The main control units of a delivery robot are wired on the bench and dropped into the chassis as one unit. This part carries them.

Datum: robot's centre, x to the left, y to the rear (mm).

- Supports: four rubber mounts with M5 threads at (±120, 118) and (±120, 250).
- M4 fixings, all tightened from above:
  - computer x −149, −31 and driver x 9, 147, both at y 12, 92
  - contactor (73, 180), (137, 180)
  - fuses (64, 221), (152, 221)
  - small fuse (124, 146), (156, 146)
  - diode (−77, 120), (7, 120)
- M3 fixings for boards held 10 mm above the plate's underside: x −50, 40 at y 145, 235; x −147, −77 at y 175, 225.
- Leads pass 20 mm grommets at (±100, 145), (42, 120), (−145, 145).
- Room: x ±190, y −29 to 271. The body is lowered over the plate afterwards; its lugs pass at x ±172 (y 140 to 170) and at y 270 (x ±115 to ±145).
- Load: 1.3 kg, shaken by door sills.
- 200 a year.

One flat sheet, laser-cut with every hole in place, needs no bending and no marking out. I take 2 mm aluminium 5052: light, unpainted, and able to spread the driver's heat.

The outline is 330 × 272 mm, from y −8 to 264, with 8 mm corners. That holds every unit and leaves 7 mm to the room's rear limit, and about 6 mm to the lugs as the body comes down.

Sixteen 5.4 mm holes take pressed-in M4 nuts, and eight 4.2 mm holes take M3 standoffs. Each unit can then be changed from above with a plain key. The mounts' screws pass 6 mm holes, which forgive small errors of the welded supports.

Computer and driver sit ahead of the front mounts, 66 mm out. Their 0.9 kg gives about 0.6 N·m across the width, about 3 MPa between the holes, so even hard jolts are harmless. The rear mounts are pulled slightly upwards, which their screws hold.

CAD program (CadQuery, mm):

```python
"""Electronics plate."""

import cadquery as cq

GAUGE = 2
WIDE = {4: 5, 5: 6}  # clearance holes over the nuts of a weldment
CLINCH = {3: (4.2, 6.3, 1.5), 4: (5.4, 7.9, 2), 5: (6.4, 8.7, 2)}  # self-clinching nuts: hole, body, height
UPRIGHTS = [(x, y) for x in (120, -120) for y in (118, 250)]
SHELF_W, SHELF_YS = 330, (-8, 264)
GROMMET_HOLE = 20
MOTOR_HOLES = [(100, 145), (-100, 145)]
BATTERY_HOLE = (42, 120)
USB_SHELF_HOLE = (-145, 145)
SHELF_HOLES = [*MOTOR_HOLES, BATTERY_HOLE, USB_SHELF_HOLE]
EAR, UNIT_SCREW_PITCH = 12, 80  # mounting ears of the cased units
COMPUTER, COMPUTER_AT = (130, 100, 34), (-90, 52)
DRIVER, DRIVER_AT = (150, 97, 31), (78, 52)
CONTACTOR, CONTACTOR_AT = (76, 32, 32), (105, 180)
FUSE, FUSE_AT = (100, 40, 24), (108, 221)
TAP_FUSE, TAP_FUSE_AT = (44, 24, 20), (140, 146)
DIODE, DIODE_AT = (96, 24, 20), (-35, 120)
POWER_BOARD, POWER_AT = (100, 100), (-5, 190)
CONTROL_BOARD, CONTROL_AT = (80, 60), (-112, 200)
BOARD_EDGE = 5


def corners(across, along, centre=(0, 0)):
    return [(centre[0] + sx * across / 2, centre[1] + sy * along / 2) for sx in (1, -1) for sy in (1, -1)]


def board_holes(size, centre=(0, 0)):
    return corners(size[0] - 2 * BOARD_EDGE, size[1] - 2 * BOARD_EDGE, centre)


def ear_holes(size, centre=(0, 0)):
    """Two holes in each ear of a wide unit, one in each of a narrow one."""
    return sorted(set(corners(size[0] - EAR, UNIT_SCREW_PITCH if size[1] > UNIT_SCREW_PITCH else 0, centre)))


CASED = {"Computer": (COMPUTER, COMPUTER_AT), "Servo driver": (DRIVER, DRIVER_AT), "Contactor": (CONTACTOR, CONTACTOR_AT), "Fuse block": (FUSE, FUSE_AT), "Charge diode": (DIODE, DIODE_AT),
         "Tap fuse": (TAP_FUSE, TAP_FUSE_AT)}
UNIT_SCREWS = [point for size, centre in CASED.values() for point in ear_holes(size, centre)]
SHELF_STANDOFFS = board_holes(POWER_BOARD, POWER_AT) + board_holes(CONTROL_BOARD, CONTROL_AT)

plate = (
    cq.Workplane("XY", origin=(0, SHELF_YS[0], 0))
    .box(SHELF_W, SHELF_YS[1] - SHELF_YS[0], GAUGE, centered=(True, False, False))
    .edges("|Z")
    .fillet(8)
    .faces(">Z")
    .workplane(origin=(0, 0, 0))
    .pushPoints(UPRIGHTS)
    .hole(WIDE[5])
    .pushPoints(SHELF_HOLES)
    .hole(GROMMET_HOLE)
    .pushPoints(UNIT_SCREWS)
    .hole(CLINCH[4][0])
    .pushPoints(SHELF_STANDOFFS)
    .hole(CLINCH[3][0])
)

result = plate
```
